A roller table's rail stands on a leg, and a removable brace must stop the leg from folding along the table under 45 Nm. Take the rail's underside above the leg's axis as datum: the rail's flat outer face rises from there, with M8 rivet nuts 20 mm up at ±38 and ±114 mm; flush below it is the end of the leg's seat, 80 mm wide and 40 mm high, to which the brace is welded. A 24 mm washer centred 60 mm up and 50 mm to one side must stay clear, as must the rail's end at 150 mm. The weight itself does not pass through the brace, and 4,000 are needed annually.

Everything it touches lies in one plane, so a flat laser-cut plate is enough: 3 mm S235, deburred, welded to the seat and powder coated.

The upper part is 270 mm long, which takes all four screws with 21 mm from the last hole's centre to the end, and stays 15 mm inside the rail's end. Spread this widely, the outer screws see only 45 Nm x 114 / 28,880 mm², about 180 N each, which spares the thin rail.

It reaches 40 mm up the rail, 8 mm below the washer. Downward it tapers to 80 mm at 45 mm, so 5 mm of plate shows below the seat for a weld.

The holes are 10 mm for M8 screws, because leg and bed are separate weldments whose positions scatter. Corners are rounded to 5 mm for hands and paint.

CAD program (OpenSCAD, mm):

```openscad
// Gusset. Drawn flat; y = 0 is the rail's underside.

$fn = 96;

GUSSET_L = 270;
GUSSET_T = 3;
GUSSET_R = 5;
GUSSET_LAP = 40;   // above the rail's underside
GUSSET_DROP = 45;  // below the rail's underside
GUSSET_TOE = 80;   // width of the lower edge
GUSSET_SCREWS = 4;
GUSSET_PITCH = 76;
GUSSET_HOLE = 10;  // ISO 273 coarse, for two weldments
GUSSET_XS = [for (i = [0 : GUSSET_SCREWS - 1]) GUSSET_PITCH * (i - (GUSSET_SCREWS - 1) / 2)];

half = [[GUSSET_TOE / 2, -GUSSET_DROP], [GUSSET_L / 2, 0], [GUSSET_L / 2, GUSSET_LAP]];

module outline() {
    offset(r = GUSSET_R)
        offset(delta = -GUSSET_R)
            polygon(concat(half, [for (i = [len(half) - 1 : -1 : 0]) [-half[i][0], half[i][1]]]));
}

linear_extrude(height = GUSSET_T)
    difference() {
        outline();
        for (x = GUSSET_XS)
            translate([x, GUSSET_LAP / 2])
                circle(d = GUSSET_HOLE);
    }
```
